Behind the rear glass of a hand-held camera lens, 60,000 a year, a part must close the gap round the moving rear cell against stray light and keep a steel tab off the table when the lens, up to 220 g, is put down on its back. It seats on a flat web, the datum, inside a bore of 20.3 mm radius that ends 4.3 mm behind the web; the web has M1.6 holes at 17.8 mm radius, at 100 and 280 degrees, and the cell, of 13.9 mm radius, slides through the middle. Two slots in the web must stay open, one 4 mm wide at 18.2 mm radius from -10 to 25 degrees, where the tab reaches 7.0 mm behind the web, and one 3 mm wide at 18.6 mm radius from 199 to 251 degrees; the camera leaves 9.5 mm behind the web outside 16 mm radius.

The part must be black and combine a disc, a tube and a post, so I mould it in black ABS. The disc is 1.1 mm thick and takes two screws.

The tube's bore starts at 14.3 mm radius, which leaves 0.4 mm round the cell, and widens rearwards by 1 degree of draft. It ends level with the bore around it. Its outer root has a 0.55 mm radius.

The guard stands from 37 to 60 degrees, just beyond the tab's slot. It reaches 8.5 mm behind the web, 1.5 mm past the tab and 1 mm short of the room. The lens leans on it, so the gap left under the tab at the far end of its slot is to be tested. It is 1.3 mm thick at the root and about 1 mm at the tip, from draft on both sides.

Both slots reach past the disc's rim of 19.9 mm radius, so here they become open notches. That leaves no thin strip outside them, and the whole part draws along the axis.

CAD program (CadQuery, mm):

```python
"""Light shield. Z = 0 is its seat on the web, and the lens's rear is at -Z."""

from math import cos, radians, sin, tan
import cadquery as cq

FLANGE = 9  # the lens's mounting flange, above the table that the guard touches
DRAFT = 1
CORNER = 0.4
SCREW_CLEAR = 1.8
WEB_T = 0.5  # from that flange back to the seat on the web
BAYONET_L = 4.8  # from that flange back to the end of the bore around the tube
TAB_SLOTS = ((18.2, -10, 25, 4), (18.6, 199, 251, 3))  # slots along an arc: radius, from, to, width
SHIELD_R, SHIELD_RIM_R, SHIELD_T, SHIELD_SCREW_R, SHIELD_SCREWS_AT = 14.3, 19.9, 1.1, 17.8, (100, 280)
GUARD_R, GUARD_AT = 18.6, (37, 60)  # beside the lever's tab, out of the way of the camera's mirror and actuator


def polar(radius, angle):
    return radius * cos(radians(angle)), radius * sin(radians(angle))


def sector(inner, outer, start, end):
    return (
        cq.Sketch()
        .arc((0, 0), inner, start, end - start)
        .segment(polar(inner, end), polar(outer, end))
        .arc((0, 0), outer, start, end - start)
        .segment(polar(outer, start), polar(inner, start))
        .assemble()
    )


def arc_slot(radius, start, end, width):
    inner, outer, middle = radius - width / 2, radius + width / 2, (start + end) / 2
    (start_x, start_y), (end_x, end_y) = polar(radius, start), polar(radius, end)
    start_dx, start_dy = polar(width / 2, start - 90)
    end_dx, end_dy = polar(width / 2, end + 90)
    return (
        cq.Workplane("XY")
        .moveTo(*polar(inner, start))
        .threePointArc(polar(inner, middle), polar(inner, end))
        .threePointArc((end_x + end_dx, end_y + end_dy), polar(outer, end))
        .threePointArc(polar(outer, middle), polar(outer, start))
        .threePointArc((start_x + start_dx, start_y + start_dy), polar(inner, start))
        .close()
    )


lean = (BAYONET_L - WEB_T) * tan(radians(DRAFT))
shield = (
    cq.Workplane("XZ")
    .polyline([
        (SHIELD_R, 0), (SHIELD_RIM_R, 0), (SHIELD_RIM_R, -SHIELD_T), (SHIELD_R + SHIELD_T + 2 * lean, -SHIELD_T),
        (SHIELD_R + SHIELD_T + lean, WEB_T - BAYONET_L), (SHIELD_R + lean, WEB_T - BAYONET_L),
    ])
    .close()
    .revolve(360, (0, 0, 0), (0, 1, 0))
    .edges(cq.selectors.RadiusNthSelector(3))  # where the wall meets the underside of the rim
    .fillet(SHIELD_T / 2)
)

guard = (
    cq.Workplane("XY", origin=(0, 0, -SHIELD_T))
    .placeSketch(sector(GUARD_R, SHIELD_RIM_R, *GUARD_AT).vertices().fillet(CORNER))
    .extrude(WEB_T + SHIELD_T - FLANGE, taper=DRAFT)
)
shield = shield.union(guard)

for radius, start, end, width in TAB_SLOTS:
    shield = shield.cut(arc_slot(radius + 1, start, end, width + 2).extrude(-SHIELD_T))

screws = (
    cq.Workplane("XY")
    .pushPoints([polar(SHIELD_SCREW_R, angle) for angle in SHIELD_SCREWS_AT])
    .circle(SCREW_CLEAR / 2)
    .extrude(-SHIELD_T)
)
result = shield.cut(screws)
```
